- Holds a gripper's servo above and its battery below. Heights are from the face that bears on the housing; x and y are from the body's axis.
- Servo: a 29 × 15 mm case lying on that face. Its mounting ears seat at x −4, with screws along x at y −18.5 and 16.5, height 7.5. The 2.2 mm screws reach 6 mm past the seat. Stall torque is 1.8 N m.
- The servo's position along x is set by its output shaft, up to 0.4 mm either way, before final tightening.
- Housing: 49.8 mm bore, flat walls at x ±16.8, 4.7 mm bosses at radius 22.6 (90, 235, 305°). Clamping screws of 2.2 mm at radius 20.9 (56, 124, 287°).
- Battery: 32 × 25 × 10.5 mm, 17 g, may swell by 1 mm; replaceable.
- Three 1 mm wires pass down at x 6, on the +y side.
- Plugs begin 16.3 mm below the face.
- 3,000 a year.

Stall torque loads two screws 35 mm apart in shear: 1.8 / 0.035 = 51 N each. I want stiff posts and a thread that lasts, so it is moulded in PA6-GF30.

A 1.8 mm plate carries two posts, 6.6 mm long behind the servo's ears and cored from below to keep the walls even. One slide forms their seats and pilot holes. The plate stops just over 0.4 mm short of each side wall and its clamping holes are slots, so it can follow the servo along x. Notches round the housing's bosses stop it turning.

Below, short walls locate the battery, which foam tape holds to the plate. Two catches 12.3 mm long back up the tape, with 1 mm left for swelling. Each bends 0.7 mm to let the pack past: 1.5 × 1.3 × 0.7 / 12.3² = 0.9% strain, acceptable for an occasional battery change. Windows in the plate above the barbs let the mould form them without more slides.

The model, in build123d:

```python
"""Carrier. Holds the servo above and the battery below. The face that bears on the housing is at z = 35.8."""

import functools
import math
from build123d import *

DRAFT = 0.6  # degrees, on moulded walls
UP = (Align.CENTER, Align.CENTER, Align.MIN)
BODY_R = 27.5
RIM_Z = 51.4
WALL = 1.8
SCREW_D = 2.2
CLEAR_D = 2.5
BOSS_D = 4.6
FILLED_PILOT_D = 1.85
HOUSING_SCREW_R = 22.6
HOUSING_SCREW_ANGLES = (90, 235, 305)
CARRIER_SCREW_R, CARRIER_SCREW_ANGLES = 20.9, (56, 124, 287)
PIVOT_Z = 43.3
MODULE = 1.0
TEETH = 18
PIVOT_Y = MODULE * TEETH / 2
SLOT_IN = 18.55
CHEEK_X = SLOT_IN - WALL  # the housing's flat walls, at the height of the output shaft
SERVO_L, SERVO_W, SERVO_END = 29.0, 15.0, 6.5  # SERVO_END: from the output to the nearer end
SERVO_PITCH = 35.0
SERVO_X, SERVO_LEAD_X = -4.0, 6.0  # the ears' seat; where the lead leaves
SERVO_MID_Y = -PIVOT_Y - SERVO_END + SERVO_L / 2
SERVO_SCREWS_Y = (SERVO_MID_Y - SERVO_PITCH / 2, SERVO_MID_Y + SERVO_PITCH / 2)
CARRIER_TOP = PIVOT_Z - SERVO_W / 2  # one face bears the servo and lies against the housing
CARRIER_FLOAT = 0.4  # each way along X: the output shaft places the servo before the carrier is screwed down
CARRIER_Z, CARRIER_R, CARRIER_HALF = CARRIER_TOP - WALL, 24.5, CHEEK_X - CARRIER_FLOAT
POST_L, POST_W, LEAD_NOTCH_W = 6.6, 5.2, 4.6
PACK_W = 25.0
PACK_T = 10.5
PACK_PLAY = 0.6
PACK_SWELL = 1.0
TAPE_T = 0.8
PACK_Z = CARRIER_Z - TAPE_T - PACK_T
CRADLE_Y, CRADLE_T, CRADLE_H, CRADLE_L = PACK_W / 2 + PACK_PLAY, 1.3, 7.0, 26.0
HOOK_W, HOOK_TAPER, HOOK_BARB, HOOK_NOSE, HOOK_WINDOW = 8.0, 0.3, 1.3, 1.8, 3.0
HOOK_Z = PACK_Z - PACK_SWELL


def polar(radius, angle):
    return radius * math.cos(math.radians(angle)), radius * math.sin(math.radians(angle))


CARRIER_SCREWS = [polar(CARRIER_SCREW_R, a) for a in CARRIER_SCREW_ANGLES]


@functools.cache
def hook():
    """One of two catches that keep the battery in its cradle."""
    lean, nose_z = PACK_PLAY + 0.1, HOOK_Z - HOOK_NOSE
    with BuildPart() as catch:
        with BuildSketch(Plane.YZ):
            Polygon((CRADLE_Y, CARRIER_Z), (CRADLE_Y - lean, HOOK_Z), (CRADLE_Y - HOOK_BARB, HOOK_Z), (CRADLE_Y - HOOK_BARB, HOOK_Z - 0.5), (CRADLE_Y - lean + 0.3, nose_z),
                    (CRADLE_Y + CRADLE_T - lean - 0.1, nose_z), (CRADLE_Y + CRADLE_T, CARRIER_Z), align=None)
        extrude(amount=HOOK_W / 2, both=True)
        with BuildSketch(Plane.XZ):
            Polygon((HOOK_TAPER - HOOK_W / 2, nose_z), (HOOK_W / 2 - HOOK_TAPER, nose_z), (HOOK_W / 2, CARRIER_Z), (-HOOK_W / 2, CARRIER_Z), align=None)
        extrude(amount=BODY_R, both=True, mode=Mode.INTERSECT)
    return catch.part


post_h, notch_r = PIVOT_Z - CARRIER_TOP, BOSS_D / 2 + 0.1 + CARRIER_FLOAT
with BuildPart() as carrier:
    with BuildSketch(Plane.XY.offset(CARRIER_Z)):
        Circle(CARRIER_R)
        Rectangle(2 * CARRIER_HALF, 2 * BODY_R, mode=Mode.INTERSECT)
        for angle in HOUSING_SCREW_ANGLES:  # notches round the housing's bosses clock it
            with PolarLocations(HOUSING_SCREW_R, 1, angle):
                Circle(notch_r, mode=Mode.SUBTRACT)
                Rectangle(BOSS_D, 2 * notch_r, align=(Align.MIN, Align.CENTER), mode=Mode.SUBTRACT)
        with Locations(*CARRIER_SCREWS):
            SlotOverall(SCREW_D + 2 * CARRIER_FLOAT, CLEAR_D, mode=Mode.SUBTRACT)
        with Locations((SERVO_LEAD_X, CRADLE_Y + CRADLE_T + 0.8)):
            RectangleRounded(LEAD_NOTCH_W, CARRIER_R, 1, align=(Align.CENTER, Align.MIN), mode=Mode.SUBTRACT)
        with GridLocations(0, 2 * CRADLE_Y - HOOK_WINDOW, 1, 2):  # windows over the barbs
            Rectangle(HOOK_W, HOOK_WINDOW, mode=Mode.SUBTRACT)
    extrude(amount=WALL)
    for y in SERVO_SCREWS_Y:  # posts for the servo's ears, cored from below
        with BuildSketch(Plane.YZ.offset(SERVO_X)):
            with BuildLine():
                Polyline((y - POST_W / 2 + 0.1, PIVOT_Z), (y - POST_W / 2, CARRIER_TOP), (y + POST_W / 2, CARRIER_TOP), (y + POST_W / 2 - 0.1, PIVOT_Z))
                ThreePointArc((y - POST_W / 2 + 0.1, PIVOT_Z), (y, PIVOT_Z + POST_W / 2 - 0.1), (y + POST_W / 2 - 0.1, PIVOT_Z))
            make_face()
        extrude(amount=POST_L, dir=(1, 0, 0))
    with BuildSketch(Plane.XZ):  # draft on their backs
        Polygon((SERVO_X + POST_L, CARRIER_TOP), (SERVO_X + POST_L, RIM_Z), (SERVO_X + POST_L - 0.3, RIM_Z), align=None)
    extrude(amount=BODY_R, both=True, mode=Mode.SUBTRACT)
    for y in SERVO_SCREWS_Y:
        with BuildSketch(Plane.XY.offset(CARRIER_Z)):
            with Locations((SERVO_X + POST_L / 2, y)):
                RectangleRounded(POST_L - 2.8, POST_W - 2.8, 0.6)
        extrude(amount=WALL + post_h - 2.4, taper=1, mode=Mode.SUBTRACT)
        with Locations(Plane((SERVO_X, y, PIVOT_Z), z_dir=(1, 0, 0))):
            Cone(FILLED_PILOT_D / 2 + 0.03, FILLED_PILOT_D / 2 - 0.04, POST_L, align=UP, mode=Mode.SUBTRACT)
    cheek_l = (CRADLE_L - HOOK_W) / 2 - 1.5
    with BuildSketch(Plane.XY.offset(CARRIER_Z)):  # the battery's cradle
        with GridLocations(CRADLE_L - cheek_l, 2 * CRADLE_Y + CRADLE_T, 2, 2):
            Rectangle(cheek_l, CRADLE_T)
    extrude(amount=-CRADLE_H, taper=DRAFT)
    add(hook())
    mirror(hook(), Plane.XZ)

result = carrier.part
```
